An air cylinder swings a picker's arm through a crank, and this pin joins the two. The crank is an aluminium plate, 32 mm thick, with a reamed seat 12 mm across and 20 mm deep in its rear face, and an M6 screw, set in medium thread locker, comes through from the front on the same axis and stands 10.5 mm into the seat. The cylinder's spherical rod end has a 10 mm bore and is 14 mm wide, with its middle 10 mm behind the plate's rear face. The rod end tilts and turns through 90 degrees at every cycle, and pushes or pulls with up to 880 N. At set-up the pin may be moved to a second seat, so it must come out with hand tools. 300 a year.

A round pin loaded on one side calls for a shoulder against the plate and one diameter for each neighbour. It is turned from C45 and blackened.

The shank fits the 12 mm seat and is 19.5 mm long, half a millimetre short of its floor. The M6 screw therefore pulls the 15 mm collar hard onto the plate. The collar is 3 mm thick, which puts the rod end's near face where it belongs.

Bending is worst where the 10 mm journal leaves the collar, 7 mm from the load's middle: 880 x 7 / 98 mm³ = 63 MPa, low for C45 even with the load reversing.

A groove 8 mm across takes a snap-on clip behind the rod end, with 0.3 mm of play. So the cylinder comes off without a press. The pin itself needs a hold: once the screw stops pulling, its locked thread would turn a plain round pin along, with nothing to grip it by. Its free end therefore has a hex socket, 4 mm across flats and 4 mm deep, which leaves 1.7 mm of steel between its corners and the clip's groove; with a key in there, one screw frees the pin for its other seat.

CAD program (build123d, mm):

```python
"""Crank pin."""

from functools import cache
from build123d import *

LEAD_IN = 0.5
PITCH = {3: 0.5, 4: 0.7, 5: 0.8, 6: 1, 8: 1.25, 10: 1.5, 12: 1.75}
PIVOT_D, CLIP_D, CLIP_T = 10, 8, 1  # cylinder pivots with DIN 6799 clips
TANG_W = 14
ROD_END_W = 14
CYLINDER_Y = -82
CRANK_SEAT = (12, 20)
CROSSHEAD_Y = -92
NZ = (0, 0, -1)
DOWN = (Align.CENTER, Align.CENTER, Align.MAX)


def facing(point, out, x_dir=None):
    """A place at point whose +z looks along out."""
    return Plane(origin=point, z_dir=out, x_dir=x_dir).location


def on_face(out, *points):
    return Locations(*[facing(p, out) for p in points])


def drilled(d, depth):
    Cylinder(d / 2, depth, align=DOWN, mode=Mode.SUBTRACT)


def tapped(d, depth):
    """A blind thread, drilled three pitches deeper."""
    drilled(d, depth)
    drilled(round(d - PITCH[d] + 0.001, 1), depth + 3 * PITCH[d])


def outline(*corners, plane=Plane.XY):
    """A face through corners (x, y) or (x, y, radius)."""
    with BuildSketch() as sketch:
        Polygon(*[c[:2] for c in corners], align=None)
        for x, y, radius in (c for c in corners if len(c) == 3):
            fillet(sketch.vertices().sort_by_distance((x, y, 0))[0], radius)
    face = sketch.sketch.face()
    return plane * (face if face.normal_at().Z > 0 else -face)


def spun(*corners):
    """Revolves corners (radius, z) about z."""
    revolve(outline(*corners, plane=Plane.XZ), Axis.Z)


def pivot_end(z):
    """Corners of a cylinder pivot that starts at z, with its clip groove and lead-in."""
    r, groove = PIVOT_D / 2 - 0.02, z + TANG_W + 0.2
    top = groove + CLIP_T + 0.1
    return [(r, z), (r, groove), (CLIP_D / 2, groove), (CLIP_D / 2, top), (r, top), (r, top + 1.5), (r - LEAD_IN, top + 2), (0, top + 2)]


CRANK_COLLAR, CRANK_SHANK, CRANK_THREAD = CYLINDER_Y - ROD_END_W / 2 - CROSSHEAD_Y, CRANK_SEAT[1] - 0.5, 12
CRANK_SOCKET = (4, 4)  # across flats, and depth


@cache
def make_crank_pin():
    r = CRANK_SEAT[0] / 2 - 0.015
    with BuildPart() as pin:
        spun((0, -CRANK_SHANK), (r - LEAD_IN, -CRANK_SHANK), (r, LEAD_IN - CRANK_SHANK), (r, 0), (7.5, 0), (7.5, CRANK_COLLAR), *pivot_end(CRANK_COLLAR))
        with on_face(NZ, (0, 0, -CRANK_SHANK)):
            tapped(6, CRANK_THREAD)
        with BuildSketch(Plane.XY.offset(pivot_end(CRANK_COLLAR)[-1][1])):  # a key in here holds the pin while its screw is turned
            RegularPolygon(CRANK_SOCKET[0] / 3**0.5, 6)
        extrude(amount=-CRANK_SOCKET[1], mode=Mode.SUBTRACT)
    return pin.part


result = make_crank_pin()
```
